A sprayer's pump housing has an opening that wraps over its shoulder, and needs a lid that keeps spray out and stays up by itself; the datum is the sharp corner where the housing's outer top and side faces would meet, before their 45 mm round. The opening is 244 mm wide and runs from 106 mm inward on the top to 101 mm down the side. A friction hinge of 1.2 N m has its pin 115 mm inward and 6.5 mm above the top, with two M4 threads 84 mm apart and 98 mm inward, and a snap-in pull for an 88 × 28 mm cut-out sits 72 mm down the side; 100 a year.

The lid has to follow the shoulder, so it is one sheet of 1.5 mm 5052 aluminium, cut by laser and rolled to a single round.

It is 260 mm wide, 8 mm over the opening on each side, and reaches 109 mm down, 8 mm past the sill. On top it begins 3 mm behind the opening's edge, close to the hinge. Water that runs off the lid drips outside the opening; no edge has a seal, and the top edge and the gaps under the lid's sides at the round must be tested in spray.

The lid's inner round is 42.5 mm, tighter than the housing's 45. It therefore rests on the two flats and stands about 1 mm off the round, where small rolling errors would otherwise make it rock.

It weighs about 0.2 kg. Even with its weight 160 mm from the pin, it asks for 0.3 N m, and the hinge's 1.2 N m holds it at any angle. Two 4.5 mm holes and the pull's cut-out complete it.

On the open lid, the two lower corners stand about 1.6 m above the floor, at face height, where square corners of thin sheet could cut someone. They are therefore rounded to 8 mm, which still leaves 8 mm of lap at the opening's corners. For the same reason all cut edges are broken by 0.3 mm after laser cutting; the model doesn't show this break.

The model, in OpenSCAD:

```openscad
/*
Rear hatch.

x runs inward over the top, y along the shoulder, z up. The housing's sharp corner, the brief's datum, lies at x = -515, z = 209; the opening's middle is at y = 140.
*/

$fn = 192;
eps = 0.01;

CLEAR_4 = 4.5;  // ISO 273
SKIN = 1.5;
REAR_HALF = 515;
REAR_H = 209;
REAR_ROUND = 45;
HINGE_EDGE = 6;
HINGE_SCREWS = [17, 42];
REAR_HATCH_Y = [10, 270];
REAR_HINGE_X = -400;
REAR_HATCH_LOW = 100;
REAR_PULL_Z = 137;
PULL_CUT = [88, 28];
PULL_CORNER = 2;
HATCH_CORNER = 8;  // on the two lower corners, which the open hatch holds at face height

REAR_HATCH_MID = (REAR_HATCH_Y[0] + REAR_HATCH_Y[1]) / 2;


function arc(middle, r, start, end, steps = $fn / 4) =
    [for (i = [0:steps])
        let (a = start + (end - start) * i / steps)
        middle + r * [cos(a), sin(a)]];


// The section of the bent sheet, x across and z up.
module folded() {
    r = REAR_ROUND - 1;
    bend = [-REAR_HALF - SKIN + r, REAR_H + SKIN - r];
    edge = REAR_HINGE_X - HINGE_EDGE;
    polygon(concat(
        [[edge, REAR_H + SKIN]],
        arc(bend, r, 90, 180),
        [[-REAR_HALF - SKIN, REAR_HATCH_LOW], [-REAR_HALF, REAR_HATCH_LOW]],
        arc(bend, r - SKIN, 180, 90),
        [[edge, REAR_H]]
    ));
}


module rectangle_rounded(size, r) {
    offset(r) square([size[0] - 2 * r, size[1] - 2 * r], center = true);
}


// What a fillet takes off a corner at the origin.
module corner_waste(r) {
    difference() {
        translate([-eps, -eps]) square(r + eps);
        translate([r, r]) circle(r);
    }
}


// Cuts through the upright face, y across and z up.
module face_cuts() {
    for (side = [0, 1])
        translate([REAR_HATCH_Y[side], REAR_HATCH_LOW])
            mirror([side, 0])
                corner_waste(HATCH_CORNER);
    translate([REAR_HATCH_MID, REAR_PULL_Z])
        rectangle_rounded(PULL_CUT, PULL_CORNER);
}


module hatch() {
    difference() {
        translate([0, REAR_HATCH_Y[1], 0])
            rotate([90, 0, 0])
                linear_extrude(REAR_HATCH_Y[1] - REAR_HATCH_Y[0])
                    folded();

        translate([-REAR_HALF - 2 * SKIN, 0, 0])
            rotate([90, 0, 90])
                linear_extrude(4 * SKIN)
                    face_cuts();

        // the hinge's outer row of screws
        for (y = [-1, 1] * HINGE_SCREWS[1])
            translate([REAR_HINGE_X - HINGE_SCREWS[0], REAR_HATCH_MID + y, REAR_H - eps])
                cylinder(d = CLEAR_4, h = 3);
    }
}

hatch();
```
